- What it is: one sheet of the core that carries the magnets in a servo motor's rotor. The finished pack is 45 mm long.
- Shaft: seat 22.00 mm, knurled, with the core pressed on.
- Magnets: ten, each 10.6 mm wide, flat underneath and 3.3 mm thick, glued on. Their outsides lie at radius 21.35 mm, and the glue takes 0.03 mm.
- The sheets must be lined up with one another while the pack is bonded.
- The stator's sheets, with a 44 mm bore, are made from the same strip.
- Torque 7.2 N m at peak, 3000 rpm, motor's frame at about 105 °C.
- Quantity: 2,500,000 sheets yearly.

Flat-bottomed magnets want flats, so the sheet is a ten-sided ring with its flats 18 mm from the axis. A nib 0.9 mm high between neighbours leaves 10.7 mm for a 10.6 mm magnet, so the glue isn't what places it. At peak torque each magnet pulls with 7.2 / 0.018 / 10 = 40 N over 477 mm² of glue, which is under 0.1 MPa.

The bore is 21.94 mm, 0.06 mm under the knurled seat. That leaves 7 mm of steel behind the magnets for their flux.

Two 3 mm holes at radius 14 take pins that line up the sheets for bonding. They sit behind the middle of two opposite magnets, where the flux parts to either side and the steel is least needed.

The sheet is 39.4 mm across its nibs, so it fits inside the stator's 44 mm bore. The progressive die pierces and blanks it there first, from M270-35A that would otherwise be scrap.

The part in build123d (millimetres):

```python
"""Rotor lamination."""

import math
from build123d import *

SHEET_T = 0.35
POLES, CORE_FLAT, CORE_SEAT, CORE_GRIP = 10, 18, 22, 0.06  # the seat is knurled, its crests ground to size, and drawn plain
STACKING_R, STACKING_D = 14, 3  # two pins through these holes line the sheets up while they are bonded
MAGNET_W = 10.6
STACKING_HOLES = [(0, -STACKING_R), (0, STACKING_R)]


def outline(points, plane=Plane.XZ):
    """A face through corners (u, v), or (u, v, radius) where the corner is round."""
    if sum(a[0] * b[1] - a[1] * b[0] for a, b in zip(points, points[1:] + points[:1])) < 0:
        points = points[::-1]
    with BuildSketch() as sketch:
        Polygon(*[p[:2] for p in points], align=None)
        for radius in sorted({p[2] for p in points if len(p) == 3}):
            corners = [p[:2] for p in points if p[2:] == (radius,)]
            fillet([v for v in sketch.vertices() if any(math.dist((v.X, v.Y), c) < 1e-4 for c in corners)], radius)
    return plane * sketch.face()


def rotor_outline():
    """Ten flats, with a nib between neighbouring magnets."""
    half, corners = MAGNET_W / 2 + 0.05, []
    for k in range(POLES):
        for x, y, r in ((CORE_FLAT + 0.9, -half - 0.15, 0.25), (CORE_FLAT, -half, 0.25), (CORE_FLAT, half, 0.25), (CORE_FLAT + 0.9, half + 0.15, 0.25)):
            corners.append((*tuple(Vector(x, y).rotate(Axis.Z, 90 + 360 / POLES * k))[:2], r))
    return corners


with BuildPart() as sheet:
    extrude(outline(rotor_outline(), Plane.XY), amount=SHEET_T)
    Hole((CORE_SEAT - CORE_GRIP) / 2)
    with Locations(*STACKING_HOLES):
        Hole(STACKING_D / 2)

result = sheet.part
```
